Two flat plates form a drone's centre body, and pillars hold them apart above the legs, at the inner ends of the arms and beside them.

1. The plates' inner faces are 44 mm apart, and the arms' inner ends, 44 mm high, are clamped between them too.
2. At each pillar an M4 screw comes through either plate and reaches 6 mm in from the face.
3. A hard landing may push up to 184 N along one pillar.
4. Power leads pass beside some pillars, their near sides 7.7 mm from the axis.
5. The screws are tightened from outside, and a fitter must be able to hold the pillar still meanwhile.
6. Spray can reach it. We need 4,000 a year.

Hexagon bar gives a spanner its flats without any milling, so the pillar is sawn from 6061-T6 bar, faced to 44 mm, tapped, and then black anodised against the spray. The length is the one size that matters, since it must match the height of the arms' ends: a longer pillar would hold the plates off them.

Bar of 7 mm across flats reaches 4 mm from the axis at its corners and stays well clear of the leads. Round an M4 thread it leaves 1.5 mm of wall at the flats. The section there is about 30 mm², so 184 N gives only 6 MPa.

Each end is threaded 10 mm deep and drilled to 12, so a 6 mm screw end never reaches the bottom. The two drillings leave 20 mm of solid bar between them. Chamfers take the sharp corners off the ends, which bear on anodised plates.

CAD program (build123d, mm):

```python
"""Pillar."""

from build123d import *

PLATE_GAP = 44
PILLAR_AF, PILLAR_TAP, PILLAR_CHAMFER = 7, 10, 0.8  # hexagon bar
UP = (Align.CENTER, Align.CENTER, Align.MIN)
DOWN = (Align.CENTER, Align.CENTER, Align.MAX)
PILLAR_ROUND = 1.2 * PILLAR_AF  # just over the hexagon's corners

with BuildPart() as pillar:
    Cylinder(PILLAR_ROUND / 2, PLATE_GAP, align=UP)
    chamfer(pillar.edges().filter_by(GeomType.CIRCLE), PILLAR_CHAMFER)
    with BuildSketch():
        RegularPolygon(PILLAR_AF / 2, 6, major_radius=False)
    extrude(amount=PLATE_GAP, mode=Mode.INTERSECT)
    with Locations(Plane.XY.offset(PLATE_GAP), Plane(origin=(0, 0, 0), z_dir=(0, 0, -1))):
        Cylinder(2, PILLAR_TAP, align=DOWN, mode=Mode.SUBTRACT)  # M4
        Cylinder(1.65, PILLAR_TAP + 2, align=DOWN, mode=Mode.SUBTRACT)

result = pillar.part
```
